- A child uses this screw to take a toy robot's limbs and covers off and put them back.
- Datum: the underside of the head, on the axis.
- The parts it passes through have 7.9 mm holes and add up to 12 mm, measured to the face of the nut. At the ankles the foot swings on the screw, so tightening must not clamp the joint.
- Head seats are 12.6 mm wide.
- Nut: 5.5 mm thick, 6.3 mm bore, one turn of thread at 2.5 mm pitch that reaches in to 4.7 mm.
- Driver: a blunt cross, blades 8 mm across and 1.5 mm thick.
- Load: 90 N pull, and a child who overtightens.
- 1,400,000 a year.

A screw that must be tight while the joint stays free needs a shoulder. The 7.6 mm shank is 12.1 mm long and bottoms on the nut, which stops the head. The parts add up to 12 mm, and a shank of just that length would leave nothing for moulding tolerance: if they came out 0.1 mm thicker, the head would clamp the joint. The shank is held to ±0.05 mm, and the designers of the parts are asked to hold their 12 mm to ±0.05 mm too. That leaves the head 0 to 0.2 mm of play.

The head is 12 mm wide and 6 mm high, with a cross slot about 4 mm deep for the driver. The slot tapers from 2.2 to 1.6 mm wide, so the blunt blade drops in easily.

The thread is 6 mm over its crests, 4.4 mm at its root and 6.5 mm long. At 2.5 mm pitch it goes home in under three turns. The root has 15.2 mm², so 90 N gives 6 MPa, far below what ABS bears.

Overtightening is the harder load, and the screw alone doesn't bear it. ABS yields at about 24 MPa in shear, so the root takes π/16 × 4.4³ × 24, or 0.4 Nm. Friction between shank and nut takes a share of the torque, but a child's fist on a driver can reach about 1 Nm and twist the thread off. So the driver's designer is asked for a clutch that slips at 0.3 Nm, which keeps the root to 18 MPa.

A solid shank would sink as it cools, so a 4.2 mm core runs down from the slot and leaves walls of about 1.8 mm. At 1.4 million a year it is injection moulded in ABS, with two split jaws that open sideways off the thread.

The model, in CadQuery:

```python
"""Toy screw. A shoulder screw that a child turns; its shank bottoms on the nut."""

import math
import cadquery as cq

TOY_HEAD_D, TOY_HEAD_H = 12, 6
TOY_SHANK_D, TOY_GRIP, TOY_THREAD_D, TOY_THREAD, TOY_PITCH = 7.6, 12.1, 6, 6.5, 2.5  # the grip is 0.1 longer than the parts, so that the head can't clamp them
TOY_ROOT_D, TOY_GROOVE, TOY_TURN_AT = 4.4, 0.6, -4  # a nut has one thick turn, good for 540 N, so that two straight cores form it


def peg(d, start, end, draft=0.5):
    """A round pin of diameter d at start, narrowing by draft."""
    height = abs(end - start)
    end_radius = d / 2 - height * math.tan(math.radians(draft))
    way = cq.Vector(0, 0, math.copysign(1, end - start))
    return cq.Workplane(obj=cq.Solid.makeCone(d / 2, end_radius, height, cq.Vector(0, 0, start), way))


def thread_turn(level, inner, outer):
    """One turn of the toy thread's groove about z, between two radii."""
    def flank(r):
        return (TOY_GROOVE + r - TOY_ROOT_D / 2) / 2

    outline = [(inner, level - flank(inner)), (outer, level - flank(outer)), (outer, level + flank(outer)), (inner, level + flank(inner))]
    helix = cq.Wire.makeHelix(TOY_PITCH, TOY_PITCH, outer, cq.Vector(0, 0, level))
    return cq.Workplane("XZ").polyline(outline).close().sweep(cq.Workplane(obj=helix), isFrenet=True)


tip = -TOY_GRIP - TOY_THREAD
screw = (
    cq.Workplane("XY", origin=(0, 0, tip))
    .circle(TOY_THREAD_D / 2)
    .extrude(TOY_THREAD)
    .faces("<Z")
    .edges()
    .chamfer(0.5)
)
for k in range(-2, 3):
    screw = screw.cut(thread_turn(TOY_TURN_AT - TOY_GRIP + k * TOY_PITCH, TOY_ROOT_D / 2, TOY_THREAD_D / 2 + 0.2))

head = peg(TOY_HEAD_D, 0, TOY_HEAD_H, draft=1).faces(">Z").edges().fillet(0.8)
screw = screw.union(head).union(peg(TOY_SHANK_D, 0, -TOY_GRIP))

slot = cq.Workplane("XY", origin=(0, 0, TOY_HEAD_H + 0.1)).rect(8.8, 2.2).extrude(2 - (TOY_HEAD_H + 0.1), taper=4)
for a in (20, 110):
    screw = screw.cut(slot.rotate((0, 0, 0), (0, 0, 1), a))
screw = screw.cut(peg(5, TOY_HEAD_H + 0.1, 2, draft=4))
screw = screw.cut(peg(4.2, 2.1, 1.5 - TOY_GRIP, draft=1))  # core

result = screw
```
